- What it does: closes a robot joint's motor and separates it from the greased gear in front.
- Datum: the motor housing's front face, z = 0, on the axis; z points to the gear.
- Motor housing: 142 mm outside, 95 mm bore. The stator ends at z = −5.
- Shaft: 30 mm, up to 3,500 rpm. Its front bearing, 42 x 7 mm, lies at z = −3 to 4. A 30 x 40 x 4 mm lip seal must run in front of it.
- Gear: a flexible steel hat with a clamping ring 4 mm thick, 142 mm outside and 122 mm bore. Its 0.6 mm diaphragm starts 1.7 mm above the ring's seat, spans radii 41 to 61 and must touch nothing. The ring has to be centred within 0.02 mm.
- Twelve M5 screws on a 132 mm circle clamp the whole stack.
- Peak torque through the clamped faces: 484 Nm.
- Yearly need: 300.

This one disc has to centre the shaft and the gear on the motor. I turn it from 6061-T6 bar, with the spigot and bearing seat in one chucking, so the rotor stays central in the stator.

A 3 mm spigot enters the motor's bore and stops 2 mm short of the stator. The bearing seat is 7 mm deep, and the seal sits in its own 40 mm bore in front, with a narrow shoulder between. A small raised hub gives the seal its full width without thickening the rest.

The flange is 7 mm thick at the bolt circle. On the gear's side a register 1.2 mm high and 121.98 mm across centres the clamping ring with 0.02 mm of play. At that height it stays 0.5 mm below the diaphragm, which can flex freely.

Twelve plain 5.5 mm holes pass the screws; the torque is held by friction between the faces.

The model, in build123d:

```python
"""Adapter flange 32. Closes the motor, carries the front bearing and the grease seal, and centres the flexspline by its thick boss.

Here z = 0 lies 7 mm behind the motor housing's front face, which is thus at z = 7; z points to the gear."""

import math
from dataclasses import dataclass
from build123d import *

class Sizes:
    """A named group of sizes."""

    def __init__(self, **sizes):
        self.__dict__.update(sizes)


PITCH = {3: 0.5, 4: 0.7, 5: 0.8, 6: 1.0, 8: 1.25, 10: 1.5, 12: 1.75, 16: 2.0}
CLEAR = {3: 3.4, 4: 4.5, 5: 5.5, 6: 6.6, 8: 9.0, 10: 11.0, 12: 14.0}
LEAD_IN = 0.5
PILOT_PLAY = 0.04  # on the diameter, taken off the spigot
BEARING_PLAY = 0.02
BRIM = 4
BEARING_WIDTH = 7
SHAFT_SEAL_WIDTH = 4
REAR_WALL = 9
REGISTER, GEAR_PLAY = 1.2, 0.02  # the spigots that centre the flexspline and the output bearing: height, and play on the diameter
BRAKE_LENGTH = 12
ENCODER_LENGTH = 6
TAIL_COVER = 5
SEAL_CONE, CAST_ROOM = 15, 2.5  # the slope that leads a large seal onto its track, and the room round that track in a link
RING_NUT = Sizes(pitch=0.75, thickness=3, wall=4, pin=2, run_out=1)
TONGUE = 5
BOARD = Sizes(d=64, hole=26, thickness=1.6, posts=28, plugs=23, gauges=20, plug_height=7.3, lead_height=6, notch=26)
EIGHT = (0, 60, 90, 120, 180, 240, 300, 330)


class Drive(Sizes):
    """One size of cartridge, with the levels of its stack worked out."""

    def __init__(self, **sizes):
        super().__init__(**sizes)
        self.brim_z = 2 * self.flange
        self.bearing_z = self.brim_z + BRIM
        self.spline_z = self.bearing_z + self.bearing_width + 1
        self.sensor_z = self.spline_z + self.spline_width
        self.link_z = self.sensor_z + self.hub_height
        self.gauge_z = (self.sensor_z + self.link_z) / 2
        self.web_z = self.link_z + self.web
        self.seal_z = self.bearing_z + 1
        self.cone_z = self.spline_z - 1 - self.cone / math.tan(math.radians(SEAL_CONE))  # where the large seal's track ends
        self.room = self.track / 2 + CAST_ROOM
        self.stator_z = self.flange - 5 - self.stator_length
        self.floor_z = self.stator_z - 2
        self.rear_z = self.floor_z - REAR_WALL
        self.hub_z = self.floor_z - BEARING_WIDTH  # the rear bearing's inner ring, which the brake's hub bears on
        self.brake_z = self.rear_z - BRAKE_LENGTH
        self.encoder_z = self.brake_z - ENCODER_LENGTH
        self.ring_z = self.encoder_z + 1 + RING_NUT.thickness
        self.board_z = self.encoder_z - TAIL_COVER
        self.tail_z = self.board_z - BOARD.thickness - TONGUE - 0.4
        self.front_bearing_z = self.flange - 3
        self.shaft_seal_z = self.front_bearing_z + BEARING_WIDTH + 1.5
        self.clip_z = self.sensor_z - 1.5
        self.boss = max(self.hub + 6, 65)


STOUT = dict(family=32, shaft=30, nose=28, stub=28, bore=24, tube=22.5, tube_bore=20, pilot=32, ball="6806", ball_d=42, ball_split=35,
             ball_grams=26, shaft_seal=40, nose_seal=35, clip=(26.6, 1.6), clip_back=3.2, clip_grams=2.7, socket_r=38, lead_hole=6,
             tail=88, standoff=12)
LARGE = Drive(**STOUT, size=32, gear="32", ratio=160, d=142, circle=132, screws=12, screw=5, long=50, short=40, flange=7, wall=12,
              can=104, stator=95, stator_bore=58, stator_length=28, track=148, cone=3.5, seal=162, seal_width=7,
              bearing_bore=88, bearing_split=116, bearing_width=23, flexspline=82, brim_bore=122, spline=110, spline_width=16,
              spline_circle=102, rim=6, rim_screw=30, hub=90, skin=2.5, groove=3.5, root=1.5, hub_height=20,
              hub_circle=66, hub_screw=8, hub_length=35, hub_thread=14.5, hub_angles=EIGHT, earth=(41, 210),
              dowel=6, dowel_length=16, web=21, brake=80, disc=50, cable=5,
              watts=750, motor_torque=2.4, brake_torque=2.4, rated=281, peak=484,
              grams=Sizes(stator=820, magnets=260, flexspline=250, spline=520, generator=330, outer=1090, inner=790, brake=340, disc=20,
                          seal=55))


def polar(r, angles):
    return [(r * math.cos(math.radians(a)), r * math.sin(math.radians(a))) for a in angles]


def spaced(count, first=0):
    return [first + 360 * k / count for k in range(count)]


def level(z, up=True):
    return Plane((0, 0, z), (1, 0, 0), (0, 0, 1 if up else -1))


def broken(points, size=LEAD_IN):
    """A turned outline (radius, z), anticlockwise, with a lead-in on each square outside corner."""
    out = []
    for before, here, after in zip(points[-1:] + points[:-1], points, points[1:] + points[:1]):
        a, b = Vector(here) - Vector(before), Vector(after) - Vector(here)
        if a.normalized().cross(b.normalized()).Z > 0.95 and min(a.length, b.length) > 0.9 and here[0] > 0:
            c = min(size, min(a.length, b.length) / 3)
            out += [tuple(Vector(here) - a.normalized() * c)[:2], tuple(Vector(here) + b.normalized() * c)[:2]]
        else:
            out.append(here)
    return out


def half_section(points, plane=Plane.XY):
    """The sketch of an outline (radius, z) beside the plane's axis."""
    with BuildSketch(Plane(plane.origin, plane.x_dir, -plane.y_dir)) as sketch:
        with BuildLine():
            Polyline(*points, close=True)
        make_face()
    return sketch.sketch


def turn(points, plane=Plane.XY, mode=Mode.ADD):
    revolve(half_section(points, plane), Axis(plane.origin, plane.z_dir), mode=mode)


@dataclass
class Holes:
    """Like holes that enter a plane from its upper side. kind: drill, tap or ream. depth is that of the thread in a blind tapped hole."""

    plane: Plane
    spots: list
    d: float
    depth: float
    kind: str = "drill"
    blind: bool = False
    pitch: float = 0
    sink: float = 0  # countersink's diameter

    @property
    def lead(self):
        return self.pitch or PITCH[self.d]

    @property
    def core(self):
        return round(self.d - self.lead + 0.001, 1)

    @property
    def drilled(self):
        return self.depth + (2 * self.lead if self.kind == "tap" and self.blind else 0)

    def places(self, z=0):
        return [self.plane.location * Pos(x, y, z) for x, y in self.spots]


def pierce(*groups):
    for holes in groups:
        r = holes.d / 2
        outline = [(0, 1), (holes.sink / 2, 1), (holes.sink / 2, 0), (r, r - holes.sink / 2)] if holes.sink else [(0, 1), (r, 1)]
        outline.append((r, -holes.depth))
        if holes.drilled > holes.depth:
            outline += [(holes.core / 2, -holes.depth), (holes.core / 2, -holes.drilled)]
        with BuildPart() as tool:
            turn(outline + [(0, -holes.drilled)])
        with Locations(*holes.places()):
            add(tool.part, mode=Mode.SUBTRACT)


def long_screws(s):
    """All but four of the bolt circle's screws go into the casting."""
    return polar(s.circle / 2, [a for a in spaced(s.screws) if a % 90])


def short_screws(s):
    """Those four hold the cartridge together."""
    return polar(s.circle / 2, spaced(4))


def adapter_outline(s):
    spigot, seat, seal = (s.stator - PILOT_PLAY) / 2, (s.ball_d + BEARING_PLAY) / 2, s.shaft_seal / 2
    hub, shoulder, top = seat + 5, s.front_bearing_z + BEARING_WIDTH, s.shaft_seal_z + SHAFT_SEAL_WIDTH
    neck, register = min(seat - 2, seal - 1), (s.brim_bore - GEAR_PLAY) / 2
    return broken([(seat, s.front_bearing_z), (spigot, s.front_bearing_z), (spigot, s.flange), (s.d / 2, s.flange), (s.d / 2, s.brim_z),
                   (register, s.brim_z), (register, s.brim_z + REGISTER), (hub, s.brim_z + REGISTER), (hub, top), (seal, top),
                   (seal, s.shaft_seal_z), (neck, s.shaft_seal_z), (neck, shoulder), (seat, shoulder)])


def adapter_holes(s):
    return [Holes(level(s.brim_z), long_screws(s) + short_screws(s), CLEAR[s.screw], s.flange)]


s = LARGE

with BuildPart() as part:
    turn(adapter_outline(s))
    pierce(*adapter_holes(s))

result = part.part
```
